- Joins a robot's elbow to its rolling forearm and houses the roll motor. Datum: where the elbow axis (z) and the roll axis (x) cross at right angles.
- Elbow reducer's output: face at z = -68; recess 62, eight M8 on 80, 6 mm dowel at radius 40. Cables come up through its middle.
- The elbow's fixed housing ends at z = -69, 180 mm across; a V-ring with a 166 mm seat closes the gap. Round the reducer's 112 mm nose, the housing's 160 mm bore is open down to z = -86. The stop block stands there, 17 mm high, between radii of 58 and 77 mm.
- Two stop pads to be held at that face: arcs of 34° on a 68 mm radius, 20 wide, 22 high, centred 155° each side of the elbow's stop block at mid-travel, when it stands 10° from +x toward -y.
- Roll reducer: seat at x = 71; pilot 92, twelve M4 on 102; a 111 mm rim lies ahead of it. Its 90 mm motor reaches back to x = -21.
- The forearm begins at x = 92.
- Cover for an opening: 124 mm across, 98 mm spigot, four M4 on 112.
- Zero marks to be matched, 5 mm wide: at +y on the elbow's housing, at +z on the forearm.
- Loads: 530 N m drive, 1.7 kN m at the stop.
- Fitters must reach screws and plugs. 400 a year.

Two drives meet at right angles in a closed shell, with cables turning the corner between them. A cored casting does this in one piece, and A356 in T6 keeps it light. Walls are 6 mm, thinning to 5 mm at the rounded far shoulder.

The elbow's screws are driven from inside, so the far side has an opening of 98 mm. It just passes the washers, which measure 96 mm across their circle. The floor they clamp is 12 mm thick. At 23 N m the eight M8 hold about 690 N m by friction, above the 530 of the drive.

An abutment 17 mm high, between diameters of 119 and 153 mm, stands on the output face between the two pads. Their seats are milled into its flanks and 6 mm into the floor, so the blow goes straight into the casting.

The roll reducer sits on a 16 mm bulkhead, with M4 threads 12 mm deep. Its 92 mm bore lets the 90 mm motor in from the front. Outside, the shell is rounded for wiping.

The part in build123d (millimetres):

```python
"""Forearm hub. The robot's axes count from the floor up: 3 is the elbow, 4 the roll."""

import functools
import math
from types import SimpleNamespace as Sizes
from build123d import *

SHOULDER_Z = 445          # floor to axis 2
ARM_SIDE = -180           # the lower arm's middle plane, from axis 1
FOREARM_SIDE = 185        # axis 4, from the lower arm's middle plane
HAND_SIDE = 245           # axis 6, from axis 4
TRAVEL = {1: (-170, 170), 2: (-110, 125), 3: (-80, 160), 4: (-180, 180), 5: (-130, 130), 6: (-360, 360)}
STOCK = 2.5               # cast on where a bore or seat is machined
LEAD_IN = 0.5
SLIP = 0.04               # off the diameter of a pilot
PRESS = 0.03              # on the diameter of a pressed dowel
GAP = 1                   # between two links
SPIGOT = 4                # length of a link's pilot
CORD = 2
GROOVE_DEEP = 1.6
DOWEL, DOWEL_LONG = 6, 12                           # ISO 2338
METRIC = {3: (0.5, 5.5, 2.5, 3.4), 4: (0.7, 7, 3, 4.5), 5: (0.8, 8.5, 4, 5.5), 6: (1.0, 10, 5, 6.6),
          8: (1.25, 13, 6, 9), 10: (1.5, 16, 8, 11), 12: (1.75, 18, 10, 13.5)}
TAP_DRILL = {3: 2.5, 4: 3.3, 5: 4.2, 6: 5, 8: 6.8, 10: 8.5, 12: 10.2}
WASHERS = {screw: Sizes(name=name, standard=standard, d=d, bore=bore, thick=thick) for screw, name, standard, d, bore, thick in (
    ("A2 output screw", "Hub washer", "ISO7089", 24, 13, 2.5), ("A3 output screw", "A3 output washer", "ISO7089", 16, 8.4, 1.6), ("A5 output screw", "A5 output washer", "ISO7089", 10, 5.3, 1),
    ("Elbow screw", "Elbow washer", "small washer ISO 7092", 18, 10.5, 1.6), ("Wrist screw", "Wrist washer", "small washer ISO 7092", 15, 8.4, 1.6),
    ("Driver screw", "Driver washer", "ISO7089", 12, 6.4, 1.6), ("Tube screw", "Tube washer", "ISO7089", 12, 6.4, 1.6),
    ("Belt plate screw", "Belt plate washer", "large washer ISO 7093", 15, 5.3, 1.2))}
DRUM = Sizes(r=176, top=264, wall=9, roof=11, edge=15, blend=8, seat=234, ring=122, groove=(202, 218), groove_deep=5, pilot_deep=14.5, mouth=190, ledge=150, ledge_high=10)
TURRET = Sizes(r=107, neck=102, flare=113, floor=14, boss=41, hole=46, front=-75, rear=138, wall=7, scallop=125, blend=10)
HUB = Sizes(r=121, front=-67, wall=7, floor=14, seal=220, seal_deep=10, skirt=202, hole=52)
HUB_SCREWS = [(x, side * y) for side in (-1, 1) for x, y in ((-32, 47), (0, 53), (32, 47))]
HUB_RECESS = Sizes(d=25, deep=16, cup=32, cup_deep=23, column=23, grease=(-55, 0), grease_deep=12)
BARREL = Sizes(r=90, wall=6, pcd=166)
ELBOW = Sizes(rear=-88, end=116, recess=160, foot=106, wide=146, deep=140, corner=12, flange=14, pitch=(114, 110), screw=10, pilot=100, bore=86, dowel=62, axis=3)
WRIST = Sizes(rear=-66, end=98, edge=13, recess=92, foot=114, wide=122, deep=118, corner=10, flange=12, pitch=(94, 92), screw=8, pilot=90, bore=78, dowel=53, axis=5)
ROLL = Sizes(r=90, ring=166, ring_z=-62, shoulder=44, far=72, far_r=64, cone=(42, 82), nose=91, nose_r=61, wall=6, floor=12, hole=52, bulkhead=16, seat=71, recess=111)
MARK = Sizes(wide=38, long=27, high=63, slot=5, slot_long=16, slot_deep=1.5, notch_deep=8, flat=2, pad=(20, 4))      # zero marks
HAND = Sizes(r=80, front=81, neck=55, wall=6, bore=96, far=82, floor=18, hole=22, rim=16, blend=2)
COLLAR = Sizes(d=148, skirt=-9, room=130, seal=135, end=41, step=100, top=47, pilot=50, edge=4, groove=(118, 123), groove_deep=1)
COVERS = {"small": Sizes(d=96, bore=74, pcd=85), "large": Sizes(d=124, bore=98, pcd=112)}
COVER = Sizes(thick=6, spigot=7, rim=15)
REDUCERS = {
    1: Sizes(ratio=33, flange=238, pilot=191, output=150, recess=80, input=84, hollow=44, thick=13.5, back=36, out=31.5, case=(218, 8, 8), bolts=(124, 6, 10), stop=88),
    2: Sizes(ratio=141, flange=200, pilot=152, nose=144, output=132, recess=70, input=56, hollow=32, thick=22, back=24, nose_z=40, out=44, case=(168, 12, 8), bolts=(106, 6, 12), stop=84),
    3: Sizes(ratio=105, flange=145, pilot=118, nose=112, output=100, recess=62, input=56, hollow=32, thick=20, back=24, nose_z=34, out=38, case=(132, 12, 6), bolts=(80, 8, 8), stop=66),
    4: Sizes(ratio=80, flange=110, pilot=92, nose=89, output=85, recess=56, input=38, hollow=22, thick=8, back=14, nose_z=9, out=24, case=(102, 12, 4), bolts=(68, 8, 5)),
    5: Sizes(ratio=50, flange=90, pilot=72, nose=73, output=70, recess=40, input=30, hollow=21, thick=9, back=18, nose_z=12, out=25, case=(82, 8, 4), bolts=(54, 6, 5)),
    6: Sizes(ratio=50, flange=79, pilot=60, nose=62, output=46, recess=16, input=24, hollow=0, thick=10, back=6, nose_z=25, out=31, case=(71, 6, 4), bolts=(32, 6, 5)),
}
GREASE_WAY = Sizes(at={1: (-62, 0), 2: HUB_RECESS.grease}, d=6, cross=4, ring=11, plug=10, plug_long=12, outlet_z=22)
OVERRUN = 1
STOP_PADS = {1: Sizes(r=81.5, arc=56, high=24, sunk=34), 2: Sizes(r=90, arc=40, high=43, sunk=23), 3: Sizes(r=68, arc=34, high=22, sunk=6)}
STOP_PAD = Sizes(wide=20, squeeze=0.1)
DOG = Sizes(half=22, play=0.3)
ABUTMENTS = {2: Sizes(inner=163, outer=203, high=21, groove=15), 3: Sizes(inner=119, outer=153, high=17, groove=0)}
STOP_BLOCK = Sizes(middle=30, half=17, pins=10.5)           # three angles
STOP_GROOVE = Sizes(lanes=(90.5, 80), short=5, ring=(61, 118), flare=2)


def polar(r, angle):
    return r * math.cos(math.radians(angle)), r * math.sin(math.radians(angle))


def ring(pcd, count, start=0):
    return [polar(pcd / 2, start + 360 * k / count) for k in range(count)]


def level(z):
    return Plane.XY.offset(z)


def below(z):
    """The plane at z, facing down, with x as it was."""
    return Plane((0, 0, z), x_dir=(1, 0, 0), z_dir=(0, 0, -1))


def across(x, way=1):
    """The plane square to a link at x, facing along it or back; its own x is the link's y."""
    return Plane((x, 0, 0), x_dir=(0, 1, 0), z_dir=(way, 0, 0))


def side_on(y, way, x=0, z=0):
    return Plane((x, y, z), x_dir=(1, 0, 0), z_dir=(0, way, 0))


def contour(points):
    """A closed outline as (x, y, radius of the arc that ends there). A corner's third number is a chamfer, or if negative a round."""
    out = []
    for before, point, after in zip(points[-1:] + points[:-1], points, points[1:] + points[:1]):
        corner = Vector(*point[:2])
        if len(point) == 2:
            out.append((corner.X, corner.Y, 0))
            continue
        a, b = (Vector(*before[:2]) - corner).normalized(), (Vector(*after[:2]) - corner).normalized()
        size = abs(point[2])
        back = size if point[2] > 0 else size / math.tan(math.radians(a.get_angle(b)) / 2)
        start, end = corner + a * back, corner + b * back
        out += [(start.X, start.Y, 0), (end.X, end.Y, 0 if point[2] > 0 else math.copysign(size, b.cross(a).Z))]
    return out


def outline(points, plane=Plane.XY):
    path = contour(points)
    with BuildSketch(plane) as sketch:
        with BuildLine():
            for (x0, y0, _), (x1, y1, radius) in zip(path[-1:] + path[:-1], path):
                if radius:
                    RadiusArc((x0, y0), (x1, y1), -radius)
                elif math.hypot(x1 - x0, y1 - y0) > 1e-6:
                    Line((x0, y0), (x1, y1))
        make_face()
    return sketch.sketch


def turn(points, plane=Plane.XY, mode=Mode.ADD):
    """Revolves a half section of (radius, height) about the plane's normal."""
    half = Plane(plane.origin, x_dir=plane.x_dir, z_dir=-plane.y_dir)
    revolve(outline(points, half), Axis(plane.origin, plane.z_dir), mode=mode)


def sleeve(outer, inner, z0, z1, edge=0):
    """The half section of a plain ring."""
    corner = (edge,) if edge else ()
    return [(inner / 2, z0), (outer / 2, z0, *corner), (outer / 2, z1, *corner), (inner / 2, z1)]


def holes(plane, points, section):
    with BuildPart() as tool:
        turn(section)
    with Locations(*[plane * Pos(*point) for point in points]):
        add(tool.part, mode=Mode.SUBTRACT)


def point_of(d):
    return d / 2 / math.tan(math.radians(59))


def tapped(plane, points, m, deep):
    core, end = TAP_DRILL[m], deep + 3 * METRIC[m][0]
    holes(plane, points, [(0, 0), (m / 2, 0), (m / 2, -deep), (core / 2, -deep), (core / 2, -end), (0, -end - point_of(core))])


def bored(plane, points, d, deep, above=0):
    holes(plane, points, sleeve(d, 0, -deep, above))


def cleared(plane, points, m, through, sunk=0):
    """Clearance holes, with counterbores if the heads are sunk."""
    bored(plane, points, METRIC[m][3], through)
    if sunk:
        bored(plane, points, counterbore(m), sunk)


def counterbore(m):
    return math.ceil(METRIC[m][1] + 0.5)


def dowelled(plane, points, dowel=DOWEL, deep=DOWEL_LONG / 2, tight=PRESS):
    """A reamed blind hole that grips one end of a dowel."""
    d = dowel - tight
    holes(plane, points, [(0, 0), (d / 2, 0), (d / 2, -deep), (d / 2 - 0.1, -deep), (d / 2 - 0.1, -deep - 1), (0, -deep - 1 - point_of(d - 0.2))])


def recess(plane, d, deep):
    """A bore with its lead-in."""
    turn([(0, 1), (d / 2 + LEAD_IN, 1), (d / 2 + LEAD_IN, 0), (d / 2, -LEAD_IN), (d / 2, -deep), (0, -deep)], plane, Mode.SUBTRACT)


def spigot(plane, d, hole, slip=SLIP):
    turn([(hole / 2, -1), ((d - slip) / 2, -1), ((d - slip) / 2, SPIGOT, LEAD_IN), (hole / 2, SPIGOT)], plane)


def moved(plane, x, y=0):
    return Plane(plane.from_local_coords((x, y, 0)), x_dir=plane.x_dir, z_dir=plane.z_dir)


def turned(plane, angle):
    return Plane(plane.origin, x_dir=plane.from_local_coords((*polar(1, angle), 0)) - plane.origin, z_dir=plane.z_dir)


def arc_slot(plane, r, wide, half):
    """A slot along an arc that reaches `half` degrees to each side of the plane's x."""
    with BuildSketch(plane) as sketch:
        SlotArc(Edge.make_three_point_arc(*[polar(r, side * half) for side in (-1, 0, 1)]), wide)
    return sketch.sketch


def bolt_ring(circle, start=0):
    return ring(circle[0], circle[1], start)


CASE_START = {1: 22.5, 2: STOP_BLOCK.middle, 3: STOP_BLOCK.middle, 4: 15, 5: 22.5, 6: 0}
CASE_SCREWS = {axis: bolt_ring(s.case, CASE_START[axis]) for axis, s in REDUCERS.items()}
OUTPUT_SCREWS = {axis: HUB_SCREWS if axis == 2 else bolt_ring(s.bolts, 180 / s.bolts[1]) for axis, s in REDUCERS.items()}
OUTPUT_DOWEL = {axis: [(s.bolts[0] / 2, 0)] for axis, s in REDUCERS.items()}
COVER_SCREWS = {name: ring(s.pcd, 4, 45) for name, s in COVERS.items()}


def stop_run(sweep):
    """The middle and half the angle between a link's pads, given the angles between which the stop block's middle sweeps past it."""
    return (min(sweep) + max(sweep)) / 2, (max(sweep) - min(sweep)) / 2 + OVERRUN + STOP_BLOCK.half


STOP_RUNS = {1: (0, DOG.half), 2: stop_run([90 - STOP_BLOCK.middle - q for q in TRAVEL[2]]), 3: stop_run([q - STOP_BLOCK.middle for q in TRAVEL[3]])}
PAD_ANGLES = {axis: [middle + side * (half + STOP_PADS[axis].arc / 2) for side in (-1, 1)] for axis, (middle, half) in STOP_RUNS.items()}
PAD_HALF = {axis: s.arc / 2 - math.degrees(math.asin(STOP_PAD.wide / 2 / s.r)) for axis, s in STOP_PADS.items()}          # to the middles of its round ends
STOP_SLOT_END = {axis: PAD_ANGLES[axis][1] + PAD_HALF[axis] - middle for axis, (middle, half) in STOP_RUNS.items()}
STOP_LANES = {2: [(r, STOP_SLOT_END[2] - STOP_GROOVE.short) for r in STOP_GROOVE.lanes], 3: [(STOP_PADS[3].r, STOP_SLOT_END[3] - PAD_HALF[3])]}          # radius and half angle
TURRET_FOOT = below(DRUM.seat + REDUCERS[1].out - SHOULDER_Z)
TURRET_FRONT = side_on(TURRET.front, -1)
HUB_END = TURRET.front - ARM_SIDE - GAP
ELBOW_MARK = Plane((0, BARREL.r + MARK.pad[1], ELBOW.end - MARK.pad[0] / 2), x_dir=(0, 0, 1), z_dir=(0, 1, 0))
ROLL_FACE = below(ELBOW.end + GAP - FOREARM_SIDE)
TUBE_ROOT = ROLL.nose + GAP
ROLL_SEAT = across(ROLL.seat)
HAND_FACE = below(WRIST.end + GAP - HAND_SIDE)
COLLAR_FLAT = Plane((0, MARK.flat - COLLAR.d / 2, COLLAR.skirt), x_dir=(0, 0, 1), z_dir=(0, -1, 0))


def mark_from(plane, start, angle=0, deep=MARK.notch_deep):
    """A zero mark that runs outward from a radius of the plane, and its depth."""
    return moved(turned(plane, angle), start + MARK.slot_long / 2), deep


ZERO_MARKS = {1: (mark_from(level(DRUM.top), TURRET.flare + 3, 180, MARK.slot_deep), mark_from(TURRET_FOOT, TURRET.flare - 3, 180)),
              2: (mark_from(TURRET_FRONT, TURRET.r - 3, 180), mark_from(level(HUB_END), HUB.r - 6, 270)),
              3: (mark_from(ELBOW_MARK, -3, deep=3), mark_from(below(ROLL.ring_z), ROLL.r - 2, 270)),
              4: (mark_from(across(ROLL.nose), ROLL.nose_r - 2, 90), mark_from(across(TUBE_ROOT, -1), ROLL.nose_r - 4, 270)),
              5: (mark_from(level(WRIST.end), HAND.neck, 180, MARK.slot_deep), mark_from(HAND_FACE, HAND.neck - 6, 180)),
              6: (mark_from(across(HAND.front), HAND.r + 2, 270, 3), mark_from(COLLAR_FLAT, -3, deep=MARK.slot_deep))}


@functools.cache
def roll_skin():
    x, r = ROLL.cone
    with BuildPart() as skin:
        turn([(0, 10), (r, 10), (r, x, -40), (ROLL.nose_r, ROLL.nose), (0, ROLL.nose)], across(0))
        turn(sleeve(4 * r, 0, ROLL.ring_z + 2, ROLL.far - 2), mode=Mode.INTERSECT)
        turn([(0, ROLL.ring_z), (ROLL.r, ROLL.ring_z), (ROLL.r, ROLL.shoulder, -50), (ROLL.far_r, ROLL.far), (0, ROLL.far)])
    return skin.part


@functools.cache
def roll_room():
    inner, floor, seat = ROLL.r - ROLL.wall, ROLL_FACE.origin.Z + ROLL.floor + 1.5, ROLL_SEAT.origin.X
    opening = COVERS["large"].bore / 2 - STOCK
    with BuildPart() as room:
        turn([(0, ROLL.ring_z), (ROLL.hole / 2, ROLL.ring_z), (ROLL.hole / 2, floor, -4), (inner, floor, -5), (inner, ROLL.shoulder - 3, -30),
              (ROLL.far_r + 6, ROLL.far - COVER.rim), (opening, ROLL.far - COVER.rim), (opening, ROLL.far), (0, ROLL.far)])
        turn(sleeve(4 * inner, 0, seat - ROLL.bulkhead, 2 * inner), across(0), Mode.SUBTRACT)
        turn([(0, 30), (REDUCERS[4].pilot / 2 - STOCK, 30), (REDUCERS[4].pilot / 2 - STOCK, seat + STOCK), (ROLL.recess / 2 - STOCK, seat + STOCK),
              (ROLL.recess / 2 - STOCK, ROLL.nose), (0, ROLL.nose)], across(0))
    return room.part


def cover_seat(plane, name):
    recess(plane, COVERS[name].bore, COVER.rim + 3)
    tapped(plane, COVER_SCREWS[name], 4, 10)


def zero_mark(plane, deep):
    with BuildSketch(plane) as slot:
        SlotOverall(MARK.slot_long, MARK.slot)
    extrude(slot.sketch, -deep, mode=Mode.SUBTRACT)


CASE_THREAD = {1: 16, 2: 21, 3: 17, 4: 12, 5: 13}           # the depth of the case screws' threads in each link


def output_face(plane, axis, hole):
    """Pilot, dowel, abutment, pads' seats and grease way where a link meets its reducer's output; the plane faces the reducer."""
    spigot(plane, REDUCERS[axis].recess, hole)
    dowelled(plane, OUTPUT_DOWEL[axis])
    if axis in ABUTMENTS:
        s, pad = ABUTMENTS[axis], STOP_PADS[axis]
        turn(sleeve(s.outer, s.inner, 0, s.high), plane)
        for angle in PAD_ANGLES[axis]:
            extrude(arc_slot(turned(plane.offset(-pad.sunk), angle), pad.r, STOP_PAD.wide, PAD_HALF[axis]), pad.sunk + s.high, mode=Mode.SUBTRACT)
        for r, half in STOP_LANES[axis]:
            extrude(arc_slot(turned(plane.offset(-s.groove), STOP_RUNS[axis][0]), r, STOP_PAD.wide, half), s.groove + s.high, mode=Mode.SUBTRACT)
    if axis in GREASE_WAY.at:
        bored(plane, [GREASE_WAY.at[axis]], GREASE_WAY.ring + 2 * CORD, GROOVE_DEEP)


ROLL_SPOT = WASHERS["A3 output screw"].d + 1

face, s = ROLL_FACE.origin.Z, REDUCERS[4]
with BuildPart() as hub:
    add(roll_skin())
    add(roll_room(), mode=Mode.SUBTRACT)
    turn([(ROLL.hole / 2, face), (ROLL.ring / 2, face, LEAD_IN), (ROLL.ring / 2, ROLL.ring_z), (ROLL.hole / 2, ROLL.ring_z)])
    output_face(ROLL_FACE, 3, ROLL.hole)
    cleared(ROLL_FACE, OUTPUT_SCREWS[3], REDUCERS[3].bolts[2], ROLL.floor + 1)
    bored(level(face + ROLL.floor), OUTPUT_SCREWS[3], ROLL_SPOT, 0, above=3)
    cover_seat(level(ROLL.far), "large")
    recess(across(ROLL.nose), ROLL.recess, ROLL.nose - ROLL.seat)
    recess(ROLL_SEAT, s.pilot, ROLL.bulkhead + 1)
    tapped(ROLL_SEAT, CASE_SCREWS[4], s.case[2], CASE_THREAD[4])
    zero_mark(*ZERO_MARKS[3][1])
    zero_mark(*ZERO_MARKS[4][0])

result = hub.part
```
